Connects a ring light to its bracket under a camera. Datum: the camera's optical axis.

- The light lies below. It is 64 mm across with a 26 mm opening, weighs 85 g, and has four M3 threads on a 24 mm square round the axis, 6 mm deep. Its back is flat and must sit flat.
- The bracket stands above. Its lower face has two M3 threads, 9 mm to each side of the axis and 23.5 mm behind it. The light covers these points from below.
- The camera must see through the middle.
- Glue is wiped off with solvent.
- 500 a year.

The light hides the bracket's screws, so their heads must vanish into the plate. An M3 countersink is 1.9 mm deep. In 3 mm sheet that leaves 1.1 mm of metal under the head; 1.5 mm sheet would be cut right through.

The outline repeats the light's: 64 mm outside, with a 26 mm opening. The plate hides nothing from the camera and adds no edge to catch glue.

Laser-cut 304 stainless needs no coating, and solvent does not harm it. The holes are drilled and the two countersinks added in a jig.

Four 3.4 mm holes take the light's screws from above. The order follows from this: plate to bracket first, then the light.

The model, in CadQuery:

```python
"""Light plate."""

import cadquery as cq

CLEAR = {3: 3.4, 4: 4.5, 5: 5.5, 6: 6.6}
CAMERA_Z = 37
BAR_T = 10
BRACKET_T = 7
LIGHT_D = 64
LIGHT_BORE = 26
LIGHT_HOLES = 24
LIGHT_PLATE_T = 3
LIGHT_FEET = 18

LIGHT_REACH = CAMERA_Z - BAR_T - BRACKET_T / 2

plate = (
    cq.Workplane("XY")
    .circle(LIGHT_D / 2)
    .circle(LIGHT_BORE / 2)
    .extrude(LIGHT_PLATE_T)
    .faces(">Z")
    .workplane(origin=(0, 0, 0))
    .rarray(LIGHT_HOLES, LIGHT_HOLES, 2, 2)
    .hole(CLEAR[3])
    # the underside's workplane has its y axis along -Y
    .faces("<Z")
    .workplane(origin=(0, 0, 0))
    .pushPoints([(k * LIGHT_FEET / 2, -LIGHT_REACH) for k in (-1, 1)])
    .cskHole(CLEAR[3], 2 * 1.12 * 3, 90)
)

result = plate
```
